Coil springs press a robot's drive wheel onto the floor. This part passes their force to the block that holds the wheel's shaft. All sizes are from the shaft's axis, forward and up, with the wheel at rest.
- Block: front face 17 mm forward, 36 wide and 40 high, centred on the axis; four M6 screws, 22 apart across and 29 up.
- A fixed upright post, 12 mm in diameter with a 13 mm wire ring round it 41.4 mm up, stands 47 mm forward. The wheel moves 15 mm up and 10 down past it, and up to 2.1 mm rearward.
- The main spring, 33 mm outside and 28 inside, stands round the post at a height of 32.5 mm.
- Rubber buffers 27 mm outside, 18 inside and 8 thick go above and below the spring's seat. The lower one must meet the base plate, 9.5 mm up, after the 10 mm drop.
- Greatest spring force: 391 N down.
- Splashes from the floor; 2,000 a year.

An L from one strip of S235, bent once, joins an upright face to a level spring seat.

The buffer and the drop put the seat's underside at 9.5 + 10 + 8 = 27.5 mm, and the spring wants its top at 32.5, so 5 mm plate fits exactly. It is strong enough: with the wheel right up, the upright leg has moved 2.1 mm away from the post, so 391 N at 29.6 mm from the leg's middle is 11.6 N m. Across the upper screw holes, where 22.8 mm of width is left, that is 122 MPa.

The seat ends in a disc of 36 mm, which carries the whole 33 mm spring. Its 18 mm hole leaves 3 mm round the post and 2.5 mm round the post's ring, more than the 2.1 mm that the wheel shifts. The upper buffer is bonded on and centres the spring.

The leg shares the block's four screws. Their holes are drilled after bending, and so is the seat's, so the bend's tolerance moves the seat neither up nor forward. Zinc plating suits the wet floor.

The part in OpenSCAD (millimetres):

```openscad
// Spring bracket. Screwed onto the front of the shaft's block; the spring stands on its nose. x = 0 is its middle and z = 0 the floor; the shaft's axis lies at y = 0, z = 82.5, and forward is -y.

$fn = 96;
eps = 0.01;

BASE_Z = 86;
BASE_T = 6;
DECK_Z = BASE_Z + BASE_T;
WHEEL_D = 165;
AXLE_Z = WHEEL_D / 2;
SHAFT_FLATS = 14;
DROOP = 10;
BLOCK_L = 36;
BLOCK_T = 24;
CAP_W = 40;
CAP_HOLES = [22, 29];
BUMP_BORE = 18;
BUMP_T = 8;
BRACKET_Y = SHAFT_FLATS / 2 - BLOCK_T;  // the bracket's back
NOSE_T = 5;
NOSE_Z = DECK_Z + DROOP + BUMP_T;  // its nose's underside
SPRING_Y = -47;
CLEAR = 6.6;  // clearance holes
BEND_R = NOSE_T;  // inside the bend

leg = BRACKET_Y - NOSE_T / 2;
foot = AXLE_Z - CAP_W / 2 - 2;

// Points on an arc about c, from angle a to angle b.
function arc(c, r, a, b, n = $fn / 4) =
    [for (i = [0:n]) let (t = a + (b - a) * i / n) c + r * [cos(t), sin(t)]];

// Section of the bent sheet; its x is the bracket's y and its y the bracket's z.
module folded() {
    bend = [BRACKET_Y - NOSE_T - BEND_R, NOSE_Z - BEND_R];
    polygon(concat(
        [[BRACKET_Y, foot]],
        arc(bend, BEND_R + NOSE_T, 0, 90),
        [[SPRING_Y, NOSE_Z + NOSE_T], [SPRING_Y, NOSE_Z]],
        arc(bend, BEND_R, 90, 0),
        [[BRACKET_Y - NOSE_T, foot]]
    ));
}

module bracket() {
    difference() {
        union() {
            rotate([90, 0, 90])
                linear_extrude(BLOCK_L, center = true)
                    folded();
            translate([0, SPRING_Y, NOSE_Z])
                cylinder(d = BLOCK_L, h = NOSE_T);
        }
        translate([0, SPRING_Y, NOSE_Z - eps])
            cylinder(d = BUMP_BORE, h = NOSE_T + 2 * eps);
        for (i = [-1, 1], j = [-1, 1])
            translate([i * CAP_HOLES[0] / 2, leg, AXLE_Z + j * CAP_HOLES[1] / 2])
                rotate([90, 0, 0])
                    cylinder(d = CLEAR, h = NOSE_T + 2 * eps, center = true);
    }
}

bracket();
```
